- Job: surround a ground rod and a bare copper wire lying alongside it, and take the reaction when a bolt presses the rod onto the wire.
- Rod: 12.7 to 15.9 mm across. It enters endways.
- Wire: 2.6 to 7.4 mm across, on the far side of the rod from the bolt. Any wire goes with any rod, and each must be gripped without slipping round the rod.
- Bolt: 3/8-16 UNC, square to the rod and aimed at the wire. Measured from its flat tip, full thread starts at 2.2 mm and ends at 18.7 mm; the head's underside is at 20.3 mm. At least 6 mm of full thread must engage on the largest pair, and the head must stay 1 mm clear on the smallest.
- Force along the bolt: 8.9 kN. A small lasting stretch is allowed, a crack is not.
- Room: 30 mm across the rod, 20 mm along it.
- Buried in wet soil beside copper, without upkeep.
- 250,000 a year.

The force has to run from the bolt's thread round to the wire, so I make a closed band with a boss at one end and a V seat at the other. Aluminium bronze CuAl10 suits wet soil beside copper and stretches before it cracks.

The V opens about 120°. At 90° the thickest rod would land on the flanks before it touched the thinnest wire. At mid-depth the 1.2 mm root radius is below that wire's own 1.3 mm.

The window is 17.1 mm wide and 24.4 mm high, which leaves the largest pair 1.2 mm and 0.6 mm for casting scatter. The V bends most, so it grows from 3.1 mm at the faces to 6.2 mm in the middle.

That crown suits sand casting, parted at mid-depth, with 1° of draft outside and 1.5° in the window. The 15.6 mm boss gives a 7.9 mm hole, drilled and tapped, with 6.1 mm of full thread on the largest pair.

CAD program (build123d, mm):

```python
"""Body."""

from math import radians, tan
from build123d import *

INCH = 25.4
THREAD_D = 3 / 8 * INCH
WIDTH = 23.3  # 29/32 inch at the faces
DEPTH = 15.7
ARCH_Z = 22  # centre of the arch
KNEE_Z = 11.5  # where the sides meet the flanks
POINT_Z = -0.3  # where the flanks meet, before rounding
FLANK_R = 28
KNEE_R = 4
POINT_R = 2
EDGE_R = 0.4
DRAFT = 1  # from the parting to both faces
POINT_CROWN = 3  # the V bends most, so its underside is this much deeper at the parting than at the faces
KNEE_CROWN = 0.2  # the same at the knees
WINDOW = 17.1
SEAT_KNEE_Z = 13
SEAT_Z = 6  # where the flanks meet, before rounding
SEAT_FLANK_R = 30
SEAT_KNEE_R = 2
SEAT_R = 1.2  # under the radius of the thinnest wire, so that every wire lies on both flanks
WINDOW_DRAFT = 1.5
BOSS_D = 15.6
BOSS_TOP = 38.5
BLEND_R = 2
MOUTH_D = 10  # entry chamfer of the thread


def acorn(width, knee_z, point_z, flank_r, knee_r, point_r):
    """An arch, two straight sides and two curved flanks that meet in a point, in the parting plane."""
    with BuildSketch() as outline:
        with BuildLine():
            RadiusArc((0, point_z), (width / 2, knee_z), -flank_r)
            Line((width / 2, knee_z), (width / 2, ARCH_Z))
            mirror(about=Plane.YZ)
            CenterArc((0, ARCH_Z), width / 2, 0, 180)
        make_face()
        fillet(outline.vertices().group_by(Axis.Y)[1], knee_r)
        fillet(outline.vertices().group_by(Axis.Y)[0], point_r)
    return Plane.XZ * outline.face()


def loop_outline(depth):
    """The outside of the loop at this depth from the parting: drafted at arch and sides, crowned under the V."""
    share = depth / (DEPTH / 2)
    width = WIDTH - 2 * depth * tan(radians(DRAFT))
    return Pos(Y=-depth) * acorn(width, KNEE_Z + share * KNEE_CROWN, POINT_Z + share * POINT_CROWN, FLANK_R, KNEE_R, POINT_R)


def make_casting():
    """The body as it leaves the sand: the front half, mirrored about the parting."""
    loops = [loop_outline(0), loop_outline(DEPTH)]
    window = acorn(WINDOW, SEAT_KNEE_Z, SEAT_Z, SEAT_FLANK_R, SEAT_KNEE_R, SEAT_R)
    front = Plane.XZ.offset(DEPTH / 2)
    with BuildPart() as casting:
        # Band, over-long so that the blend runs all round the boss
        loft(loops, ruled=True)
        # Boss, blended into the arch, with a drafted top
        with BuildSketch(Plane.XY.offset(ARCH_Z)):
            Circle(BOSS_D / 2)
            split(bisect_by=Plane.XZ)
        extrude(amount=BOSS_TOP)
        fillet(casting.edges(Select.NEW), BLEND_R)
        split(bisect_by=Plane.XY.offset(BOSS_TOP).rotated((DRAFT, 0, 0)), keep=Keep.BOTTOM)
        fillet(casting.faces().sort_by(Axis.Z)[-1].edges().filter_by(GeomType.LINE, reverse=True), EDGE_R)
        # Front face, window and rounded edges
        split(bisect_by=front, keep=Keep.BOTTOM)
        extrude(window, DEPTH, dir=front.z_dir, taper=-WINDOW_DRAFT, mode=Mode.SUBTRACT)
        fillet(casting.faces().filter_by(Plane.XZ).sort_by(Axis.Y)[0].edges(), EDGE_R)
        mirror(about=Plane.XZ)
    return casting.part


casting = make_casting()
with BuildPart() as body:
    add(casting)
    # Tapped hole, aimed at the V seat
    with Locations((0, 0, BOSS_TOP)):
        CounterSinkHole(THREAD_D / 2, MOUTH_D / 2, BOSS_TOP - ARCH_Z, counter_sink_angle=90)

result = body.part
```
